A robot's hollow tool shaft, Ø25 h7, slides up and down through a nut. We need a collar near its lower end that stops it at the top of its stroke.

Measured from the shaft's tool end: the first 28 mm stay free for the customer's tool. At 36 mm the shaft has four dimples, Ø5.4 and 1 mm deep, 90° apart. Above, the collar meets a urethane ring of Ø27 inside and Ø40 outside, glued to the nut. The steady push is at most 600 N, the lift drive's peak.

The collar must not slip or creep, and must come off with a hand tool so that the shaft can be drawn out upwards. Shaft and nut turn together. Dry air; 400 a year.

The dimples allow a positive hold, so this collar needs no clamping slit. Four M5 set screws enter them, each with 600 / 4 = 150 N to carry. The chamfer on a screw's tip leaves about 0.4 mm of full contact in the dimple: 150 / (5 × 0.4) = 75 MPa, low for steel.

It is a plain ring of aluminium 6061-T6, turned, cross drilled and tapped. The bore is 25.04 mm, an easy slide over the shaft. The outside is Ø42, so the whole Ø40 urethane ring lands on a flat face, inside the 0.5 mm chamfer. That leaves a wall of 8.5 mm, about ten turns of M5.

At 16 mm long, with the screws at mid-height, it covers the shaft from 28 to 44 mm and leaves the tool end free.

The model, in FreeCAD:

```python
"""Lower collar. z = 0 is its lower face, 28 mm above the shaft's tool end."""

import math
import FreeCAD as App
import Part
from FreeCAD import Vector

LEAD_IN = 0.5
PLAY = 0.04  # of the bore over the shaft, on the diameter

QUILL_D = 25
COLLAR_D = 42
LOW_COLLAR_T = 16
SET_ANGLE = 45

COLLAR_BORE_R, SET_SCREW, SET_SCREWS = (QUILL_D + PLAY) / 2, 5, 4


def radial(r, z):
    """Points on a circle and their outward directions, where the lower collar's set screws lie."""
    out = []
    for k in range(SET_SCREWS):
        angle = math.radians(SET_ANGLE + 360 * k / SET_SCREWS)
        direction = Vector(math.cos(angle), math.sin(angle), 0)
        out.append((direction * r + Vector(0, 0, z), direction))
    return out


part = Part.makeCylinder(COLLAR_D / 2, LOW_COLLAR_T).cut(Part.makeCylinder(COLLAR_BORE_R, LOW_COLLAR_T))
part = part.makeChamfer(LEAD_IN, [e for e in part.Edges if isinstance(e.Curve, Part.Circle)])

for point, direction in radial(QUILL_D / 2 - 1, LOW_COLLAR_T / 2):
    part = part.cut(Part.makeCylinder(SET_SCREW / 2, COLLAR_D / 2, point, direction))

result = part
Part.show(result)
```
